Three ultrasonic sensors look out through the nose of an indoor robot. Each is an M18 barrel, 28 mm long, nutted into a 3 mm plastic wall at its front end. Chairs and shoes bump that wall, so the barrel also needs steadying behind it. Please design that support.

Datum: the barrel's axis, 16 mm behind the wall's outer face. The barrel points up 3° from level. The underside of the nose's flat top is 17.8 mm above the datum. The top is 3 mm thick and has two 3.4 mm holes, 7.5 mm left and right of the axis, for 2.9 × 9.5 tapping screws from above. The barrel's nut, 24 mm across flats, ends about 8 mm behind the wall's outer face.

There is no load beyond knocks and the sensor's 12 g. Three per robot make 600 a year.

This is a small hanging plate with a hole in it. I rout it from 10 mm ABS plate, which is thick enough to take the tapping screws in its top edge.

The plate is 30 mm wide and 32 mm high, with its top edge 17.8 mm above the axis so that it seats flat under the nose. The hole is 19 mm. Over 10 mm of thickness the barrel's 3° slope shifts it by 0.5 mm, and the 1 mm of extra bore takes that up, so the plate itself can hang upright.

The two pilot holes are 2.3 mm wide and 8 mm deep, 15 mm apart. After the 3 mm top, 6.5 mm of each screw bites. About 2 mm of plastic remains between the pilots' tips and the big hole. Below the barrel 4.7 mm is left, and 5.5 mm at the sides.

The part in CadQuery (millimetres):

```python
"""Sensor holder. It hangs under the top of the nose, and steadies an obstacle sensor's barrel; y runs up."""

import math
import cadquery as cq

WALL = 3
RIB_T = 10
BASE_TOP = 122
BASE_DRAFT = 3
SONAR_D, SONAR_Z = 18, 102
SONAR_SCREWS, SONAR_SCREWS_IN = 15, 16  # two heads on the nose, above each sensor
SONAR_HOLDER, SONAR_PILOT = (30, 32), 2.3
SIDES = (1, -1)  # the robot's left, then its right


def sin(degrees):
    return math.sin(math.radians(degrees))


SONAR_HOLDER_TOP = BASE_TOP - WALL - (SONAR_Z - SONAR_SCREWS_IN * sin(BASE_DRAFT))

holder = (
    cq.Workplane("XY")
    .center(0, SONAR_HOLDER_TOP - SONAR_HOLDER[1] / 2)
    .box(*SONAR_HOLDER, RIB_T)
    .edges("|Z")
    .fillet(2)
    .faces(">Z")
    .workplane(origin=(0, 0, 0))
    .hole(SONAR_D + 1)
)

pilot = (
    cq.Workplane("XY")
    .polyline([(0, 0), (SONAR_PILOT / 2, 0), (SONAR_PILOT / 2, -8), (0, -8 - 0.3 * SONAR_PILOT)])
    .close()
    .revolve(360, (0, 0, 0), (0, 1, 0))
)
for side in SIDES:
    holder = holder.cut(pilot.translate((side * SONAR_SCREWS / 2, SONAR_HOLDER_TOP, 0)))

result = holder
```
